One lever turns both elevators of a drone through their common shaft. Datum: the shaft's axis.

The shaft is 5 mm across with a flat 0.7 mm deep along it, and is pushed in endways after the lever is in place. When the lever stands at neutral, the flat faces 45° from it. The lever works in a slot 5.36 mm wide, which reaches 11 mm to each side of the axis and 5.2 mm behind it.

A pushrod's ball joint, held by an M2 screw, must sit 20 mm from the axis to match the servo's arm. The servo gives up to 0.9 N m, so 45 N at the ball, and swings ±25°. Any play shows up as flutter. It lives outdoors in the tail. 40 a year.

The outline is flat, so I laser-cut it from 4.76 mm aluminium plate and drill and tap two threads afterwards. The plate leaves 0.3 mm to each side in the slot. It is also thick enough for an M3 thread across its edge, with 0.9 mm of metal on either side.

That thread is there because of play. The hole copies the shaft's section with 0.05 mm of clearance, so that the shaft slides in and the flat carries the torque. The laser can miss by about 0.1 mm, so I try each hole on a shaft and file it where it binds. A set screw on the flat then takes up the clearance. It runs through a boss, 6.4 mm wide and 8 mm long from the axis, set at 45° to meet the flat, and an M3 x 6 screw just disappears in it.

The arm tapers from about 8 mm at the hub to 6.4 mm at the ball. At the hub's edge 45 N bends it with 0.68 N m, about 13 MPa. The ball's hole is tapped M2.

The part in CadQuery (millimetres):

```python
"""Elevator horn."""

import math

import cadquery as cq

ARM_R = 20
ELEVATOR_SHAFT = (5, 0.7, 84)
ELEVATOR_HORN_T, FLAT_ANGLE, HORN_BOSS = 4.76, 45, (6.4, 8)  # a set screw bears on the shaft's flat


def shaft_section(play=0.0):
    """The elevator shaft with its flat."""
    d, flat, _ = ELEVATOR_SHAFT
    r = d / 2 + play
    x = d / 2 - flat + play
    y = math.sqrt(r**2 - x**2)
    return cq.Workplane("XY").moveTo(x, -y).threePointArc((-r, 0), (x, y)).close()


def at_flat(body):
    return body.rotate((0, 0, 0), (0, 0, 1), FLAT_ANGLE)


arm = (
    cq.Workplane("XY")
    .polyline([(4, 1), (3.2, ARM_R), (-3.2, ARM_R), (-4.6, 1)])
    .close()
    .extrude(ELEVATOR_HORN_T)
)
tip = cq.Workplane("XY").center(0, ARM_R).circle(3.2).extrude(ELEVATOR_HORN_T)
boss = cq.Workplane("XY").box(
    HORN_BOSS[1], HORN_BOSS[0], ELEVATOR_HORN_T, centered=(False, True, False)
)
bore = shaft_section(0.05).extrude(ELEVATOR_HORN_T)
set_screw = (
    cq.Workplane("YZ", origin=(HORN_BOSS[1], 0, ELEVATOR_HORN_T / 2))
    .circle(1.5)
    .extrude(-(HORN_BOSS[1] - 1))
)

horn = (
    cq.Workplane("XY")
    .circle(4.8)
    .extrude(ELEVATOR_HORN_T)
    .union(arm)
    .union(tip)
    .union(at_flat(boss))
    .cut(at_flat(bore))
    .cut(at_flat(set_screw))
)
horn = horn.cut(cq.Workplane("XY").center(0, ARM_R).circle(1).extrude(ELEVATOR_HORN_T))

result = horn
```
